In a bellows-sealed vacuum valve this disc opens and closes the gas path. Heights are from its sealing face, which looks down.

- Seat: flat, round a 22.2 mm bore, inside a 38.4 mm chamber.
- Seal: a 23.52 × 1.78 mm FKM O-ring, squeezed 20 to 28% and not to be pulled out on opening.
- Bellows: 316L, 29 mm outside and 15 mm inside. Its end sits at height 6.0 and is joined helium tight.
- Stem, inside the bellows: a button 8.8 mm in diameter and 2.9 mm high with its underside at height 13.0, then a 5.8 mm neck up to height 22.0.
- The disc must settle flat on the seat and pass no twist from stem to bellows.
- Loads: 225 N pushing shut, 50 N pulling open, 10 mm stroke, 400,000 cycles.
- No trapped gas on the vacuum side; 150 °C bake.
- 300 a year.

Settling flat without twist calls for a loose joint to the stem. A central boss has a T-slot, 9 mm wide and 3 mm high with a 6 mm mouth, which leaves the button 0.2 mm of play across and 0.1 mm in height. The slot is open to one side for assembly. A 2 mm pin across its mouth then keeps the neck in the middle.

The part is turned from 304, with face and seal groove in one chucking so that they run true. The groove is a dovetail 1.4 mm deep, which squeezes the cord 21% before metal meets the seat. Its rounded lips stand about 1.6 mm apart and hold the 1.78 mm cord. A 0.8 mm hole through the rim vents the groove.

A lip 0.8 mm thick, undercut to 27 mm, takes the bellows weld without drawing its heat away. The 14 mm boss clears the bellows by 0.5 mm all round.

CAD program (FreeCAD, mm):

```python
"""Poppet."""

import FreeCAD as App
import Part
from FreeCAD import Vector

EDGE = 0.3  # broken edges
POPPET_RING = (23.52, 1.78)  # AS568-021 in 70 Shore: about 100 N squeezes it 21%, to the metal stop
DOVETAIL_MOUTH, DOVETAIL_ROOT, DOVETAIL_DEEP, DOVETAIL_HEEL, DOVETAIL_LIP_R = 1.4, 2.6, 1.4, 0.4, 0.15
POPPET_D, POPPET_T, BOSS_D, BOSS_TOP = 30, 6, 14, 20.5
TEE_Z, TEE_W, TEE_H, TEE_MOUTH = 13, 9, 3, 6
PIN_D = 2
PIN_Y, PIN_Z = (TEE_MOUTH + PIN_D) / 2, (TEE_Z + TEE_H + BOSS_TOP) / 2
GROOVE_VENT_D, GROOVE_VENT_Z = 0.8, 0.9
BELLOWS_D = 29
LIP_T, LIP_NECK_D, LIP_NECK_W = 0.8, 27, 1.2  # weld lips for the bellows
SEAL_R = sum(POPPET_RING) / 2
DOVETAIL = [
    (0, -DOVETAIL_DEEP), (DOVETAIL_MOUTH / 2, 0),
    (DOVETAIL_ROOT / 2, DOVETAIL_DEEP - DOVETAIL_HEEL), (DOVETAIL_ROOT / 2, DOVETAIL_DEEP)]


def disc(d, z, height):
    """A round boss on the piece's axis, from z upward."""
    return Part.makeCylinder(d / 2, height, Vector(0, 0, z))


def rims(piece, *places):
    """The round edges about the piece's axis at each (diameter, z)."""
    return [e for e in piece.Edges if isinstance(e.Curve, Part.Circle)
            and any(abs(2 * e.Curve.Radius - d) < 1e-3 and (e.Curve.Center - Vector(0, 0, z)).Length < 1e-3
                    for d, z in places)]


def slot(width, height):
    """A slot from the piece's axis out through the boss's +y side, from TEE_Z upward."""
    r = width / 2
    end = Part.Arc(Vector(-r, 0, TEE_Z), Vector(0, -r, TEE_Z), Vector(r, 0, TEE_Z)).toShape()
    sides = Part.makePolygon([
        Vector(r, 0, TEE_Z), Vector(r, BOSS_D, TEE_Z), Vector(-r, BOSS_D, TEE_Z), Vector(-r, 0, TEE_Z)])
    return Part.Face(Part.Wire([end] + sides.Edges)).extrude(Vector(0, 0, height))


neck = POPPET_T - LIP_T - LIP_NECK_W
poppet = disc(POPPET_D, 0, neck).multiFuse([
    disc(LIP_NECK_D, neck, LIP_NECK_W),
    disc(BELLOWS_D, POPPET_T - LIP_T, LIP_T),
    disc(BOSS_D, 0, BOSS_TOP),
]).removeSplitter()
poppet = poppet.makeChamfer(EDGE, rims(poppet, (POPPET_D, 0), (BOSS_D, BOSS_TOP)))

outline = DOVETAIL + [(-x, z) for x, z in reversed(DOVETAIL[1:])]
points = [Vector(SEAL_R + x, 0, z) for x, z in outline]
groove = Part.Face(Part.makePolygon(points + points[:1]))
poppet = poppet.cut(groove.revolve(Vector(0, 0, 0), Vector(0, 0, 1), 360))
poppet = poppet.makeFillet(
    DOVETAIL_LIP_R, rims(poppet, (2 * SEAL_R - DOVETAIL_MOUTH, 0), (2 * SEAL_R + DOVETAIL_MOUTH, 0)))

for width, height in ((TEE_W, TEE_H), (TEE_MOUTH, BOSS_TOP - TEE_Z)):  # T-slot for the stem's button
    poppet = poppet.cut(slot(width, height))

# a pin shuts the slot and keeps the poppet over its seat
poppet = poppet.cut(Part.makeCylinder(PIN_D / 2, 2 * BOSS_D, Vector(-BOSS_D, PIN_Y, PIN_Z), Vector(1, 0, 0)))

# vents the groove, clear of its floor
poppet = poppet.cut(Part.makeCylinder(
    GROOVE_VENT_D / 2, POPPET_D, Vector(SEAL_R + DOVETAIL_MOUTH / 2, 0, GROOVE_VENT_Z), Vector(1, 0, 0)))

result = poppet.removeSplitter()
Part.show(result)
```
